- The rear end piece of a 100 kHz ultrasonic transducer. A titanium horn lies at the front, and four piezo rings between them are squeezed by one screw.
- Datum: the rear face of the stack, a copper foil 11 mm in diameter with a 5 mm hole, on a piezo ring of the same size.
- An M4 cap screw, with a head 7 mm across and 4 high, passes through on the axis into the horn.
- The part must press evenly on the brittle ring, over its full face.
- It also conducts: the return current of the ring next to the horn, about 0.08 A, passes between horn and foil through the screw and this part.
- Vibration should go forward into the horn rather than backward.
- 60 a year.

Three demands settle the material: it must be heavy, stiff and conducting. Stainless steel is nearly twice as dense as the titanium in front, so the rear end moves less and more of the motion goes into the horn. Type 303 turns well and does not rust under the foil.

The piece is a ring turned and drilled from bar, 11 mm outside like the piezo rings, with a 4.5 mm hole that clears the M4 screw. It is 4 mm thick. Pressure from the 7 mm screw head spreads at about 45°, which would reach 15 mm across at that depth, so the whole 11 mm face is loaded. A thin washer would press mainly round the hole.

The front face is lapped, because a high spot could crack the ceramic and would leave part of the foil without contact.

CAD program (OpenSCAD, mm):

```openscad
// Back mass.

$fn = 96;

eps = 0.01;

m4_clearance = 4.5;
piezo_diameter = 11;
back_mass = 4;

difference() {
    cylinder(d = piezo_diameter, h = back_mass);
    translate([0, 0, -eps])
        cylinder(d = m4_clearance, h = back_mass + 2 * eps);
}
```
